Two equal gears pass a drive from one cross shaft to a parallel one inside a robot's wrist.

- Shafts: parallel, 140 apart, turning at equal speed in opposite directions.
- Datum: outer face of each shaft's ball bearing (30 bore).
- Shaft end: 24 mm, from the datum to 34, key 8 wide standing 3 proud, M8 thread in the end for a screw and washer 11 high together.
- The gear must also hold the bearing's inner ring in place.
- Bearing retainer: a plate with a 62 hole; its screw heads, on an 88 circle, reach 10 out from the datum.
- Casing: 78 radius round each shaft; cover at 51.
- Peak torque 98 N m, about 1,470 rpm, reversing, in grease.
- 300 a year.

Equal speed on 140 centres means a pitch diameter of 140 for both. I take module 2.5 and 56 teeth. The tips are 145 across and clear the casing by 5.5.

The peak force at the teeth is 98/0.07 = 1,400 N. On a 20 mm face that is about 70 MPa at the root. The drive reverses constantly, so I use 16MnCr5 with hardened teeth, hobbed from a turned blank and ground in the bore.

The hub does a second job. It is 42 across and 15 long, passes through the retainer's hole and presses on the bearing's inner ring. It also sets the teeth 5 clear of the retainer's screw heads.

The gear ends at 35, 1 beyond the shaft, so the end washer clamps the gear and not the shaft. Screw and washer then reach 46, 5 short of the cover. A keyway in the 24 bore takes the torque.

CAD program (CadQuery, mm):

```python
"""Side gear. Z runs outward along the shaft, and the bearing's outer face, the datum, lies at z = 139."""

import math
import cadquery as cq

BACKLASH = 0.15
KEYS = {24: (8, 3), 35: (10, 3), 42: (12, 3), 110: (12, 3)}  # shaft: width of its key, and how far the key stands out


def polar(radius, angle):
    return radius * math.cos(math.radians(angle)), radius * math.sin(math.radians(angle))


def key_bar(shaft, start, end, room=0):
    """A parallel key on a shaft, toward +X; with room, its keyway in the hub."""
    width, proud = KEYS[shaft]
    return (
        cq.Workplane("XY")
        .box(proud + room + 4, width, end - start, centered=False)
        .translate((shaft / 2 - 4, -width / 2, start))
    )


def half_tooth(module, teeth, radius, backlash=BACKLASH):
    """Half the angle that an involute tooth of 20 degrees spans at a radius."""
    pressure = math.radians(20)
    roll = math.acos(min(module * teeth / 2 * math.cos(pressure) / radius, 1))
    return (math.pi * module / 2 - backlash) / (module * teeth) + math.tan(pressure) - pressure - math.tan(roll) + roll


class Gear:
    def __init__(self, module, teeth, face, bore, hub, ends):
        self.module = module
        self.teeth = teeth
        self.face = face
        self.bore = bore
        self.hub = hub
        self.ends = ends

    @property
    def tip(self):
        return self.module * (self.teeth + 2)

    def blank(self, edge=0.5):
        """The turned gear, with its hub below the teeth. Edges are broken."""
        hub, tip, bore = self.hub / 2, self.tip / 2, self.bore / 2
        (bottom, top), shoulder = self.ends, self.face[0]
        return (
            cq.Workplane("XZ")
            .polyline([
                (hub - edge, bottom), (hub, bottom + edge), (hub, shoulder),
                (tip - edge, shoulder), (tip, shoulder + edge), (tip, top - edge), (tip - edge, top),
                (bore + edge, top), (bore, top - edge), (bore, bottom + edge), (bore + edge, bottom),
            ])
            .close()
            .revolve(360, (0, 0, 0), (0, 1, 0))
        )


def tooth_gaps(gear):
    """The gaps of a spur gear; a tooth stands on +X."""
    root, tip = gear.module * (gear.teeth / 2 - 1.25), gear.tip / 2 + 0.6
    radii = [root + (tip - root) * k / 5 for k in range(6)]
    flank = [(r, 180 / gear.teeth - math.degrees(half_tooth(gear.module, gear.teeth, r))) for r in radii]
    left, right = [polar(r, a) for r, a in flank], [polar(r, -a) for r, a in flank]
    cutter = (
        cq.Workplane("XY", origin=(0, 0, gear.face[0]))
        .moveTo(*right[0])
        .spline(right[1:], includeCurrent=True)
        .lineTo(*left[-1])
        .spline(left[-2::-1], includeCurrent=True)
        .close()
        .extrude(gear.face[1] - gear.face[0])
        .val()
    )
    return (
        cq.Workplane("XY")
        .polarArray(0, 180 / gear.teeth, 360, gear.teeth)
        .eachpoint(lambda loc: cutter.moved(loc))
    )


TRUNNION_END = 140
CROSS_SHIM = (56, 71.8, 1)
CROSS_END = TRUNNION_END - CROSS_SHIM[2]
SIDE_GEAR = Gear(2.5, 56, (TRUNNION_END + 14, TRUNNION_END + 34), 24, 42, (CROSS_END, TRUNNION_END + 34))
gear = SIDE_GEAR

result = (
    gear.blank()
    .cut(tooth_gaps(gear))
    .cut(key_bar(gear.bore, *gear.ends, 0.3))
)
```
